Needed at 200,000 a year, two per toy, this compound gear idles on a fixed 1 mm steel pin and passes a small motor's torque on at 44 to 9 and then 46 to 10. All gears are module 0.3 at 20°: a 9-tooth acetal pinion, shift +0.35, sits 8.00 mm away and covers 0.35 to 2.15 mm from the gearbox's centre plane, and a 46-tooth acetal wheel, shift -0.35, sits 8.40 mm away at 2.5 to 3.8 mm. An identical gear faces it across the centre plane, a wall stands at 4.35 mm, and the chamber's radius is 7.15 mm up to 2.35 mm and 2.3 mm beyond. It turns at about 1,400 rpm and carries 0.54 mN·m at stall, in room air.

Both mates are acetal, so I mould this gear in PA6: unlike plastics wear each other less. Nylon swells in room air. The pitch circles need 7.95 mm to the motor pinion, so the given 8.00 mm leaves 0.05 mm for that.

Wheel and pinion are one piece, so no joint has to carry torque. The 44-tooth wheel is 1.2 mm wide, at 0.5 to 1.7 mm, inside the motor pinion's width. The 10-tooth pinion runs on to 4.2 mm, past the next wheel's face, and leaves 0.15 mm to the wall.

The wheel takes a shift of -0.35 and the pinion +0.35, to match their mates. At stall the pinion's teeth carry 0.54 / 1.5 = 0.36 N.

A 2.5 mm hub reaches to 0.05 mm from the centre plane, so the two facing gears meet only at small hub ends, not at their teeth. The bore is 1.08 mm, with a lead-in at both ends.

The part in FreeCAD (millimetres):

```python
"""First gear."""

import math
import FreeCAD as App
import Part
from FreeCAD import Vector

RIB_DRAFT = 0.6
MODULE, SHIFT, TIP_CLEAR, BACKLASH = 0.3, 0.35, 0.25, 0.05
WHEEL_ADDENDUM, PINION_THICKER = 1.2, 0.02
FIRST_TEETH = 44
PINION_TEETH = 10
FIRST_X = (0.05, 0.5, 1.7, 4.2)
GEAR_HUB_D = 2.5
BORE_LEAD = 0.2
PIN_D = 1
RUNNING = 0.08


def tan(angle):
    return math.tan(math.radians(angle))


def polar(radius, angle):
    return Vector(radius * math.cos(math.radians(angle)), radius * math.sin(math.radians(angle)), 0)


def post(at, d, tip, root, angle=RIB_DRAFT):
    """A boss or core pin of diameter d at z = tip, which widens by its draft toward z = root."""
    long = abs(root - tip)
    return Part.makeCone(d / 2, d / 2 + long * tan(angle), long, Vector(*at, tip), Vector(0, 0, root - tip))


def lead_in(at, d, mouth, way, size):
    """The chamfer of a hole of diameter d that runs from z = mouth this way."""
    return post(at, d - size, mouth + way * 1.5 * size, mouth, 45)


def tip_r(teeth, pinion=False):
    return MODULE * (teeth / 2 + (1 + SHIFT if pinion else WHEEL_ADDENDUM - SHIFT))


def gear_outline(teeth, pinion):
    """Involute teeth of 20 degrees, radial below the base circle. A wheel has a tooth toward +x, a pinion a gap toward -x."""
    shift, thicker = (SHIFT, PINION_THICKER) if pinion else (-SHIFT, -PINION_THICKER - BACKLASH)
    base, tip = MODULE * teeth / 2 * math.cos(math.radians(20)), tip_r(teeth, pinion)
    root = tip - MODULE * (1 + WHEEL_ADDENDUM + TIP_CLEAR)
    involute = lambda a: math.tan(a) - a
    half = lambda r: math.degrees((math.pi / 2 + 2 * shift * tan(20) + thicker / MODULE) / teeth + involute(math.radians(20)) - involute(math.acos(min(base / r, 1))))
    radii, pitch = (root, base, (base + tip) / 2, tip), 360 / teeth
    edges = []
    for k in range(teeth):
        middle = k * pitch + (180 + pitch / 2 if pinion else 0)
        rise, fall = ([polar(r, middle + way * half(r)) for r in radii] for way in (-1, 1))
        edges += [
            Part.LineSegment(rise[0], rise[1]).toShape(),
            Part.Arc(rise[1], rise[2], rise[3]).toShape(),
            Part.LineSegment(rise[3], fall[3]).toShape(),
            Part.Arc(fall[3], fall[2], fall[1]).toShape(),
            Part.LineSegment(fall[1], fall[0]).toShape(),
            Part.LineSegment(fall[0], polar(root, middle + pitch - half(root))).toShape(),
        ]
    return Part.Face(Part.Wire(edges))


teeth = FIRST_TEETH
stations = FIRST_X

start, wheel, pinion, end = stations
gear = post((0, 0), GEAR_HUB_D, start, wheel)
gear = gear.fuse(gear_outline(teeth, False).translated(Vector(0, 0, wheel)).extrude(Vector(0, 0, pinion - wheel)))
gear = gear.fuse(gear_outline(PINION_TEETH, True).translated(Vector(0, 0, pinion)).extrude(Vector(0, 0, end - pinion)))
gear = gear.cut(Part.makeCylinder((PIN_D + RUNNING) / 2, 4 * end, Vector(0, 0, -2 * end)))
for mouth, way in ((start, 1), (end, -1)):
    gear = gear.cut(lead_in((0, 0), PIN_D + RUNNING, mouth, way, BORE_LEAD))

result = gear.removeSplitter()
Part.show(result)
```
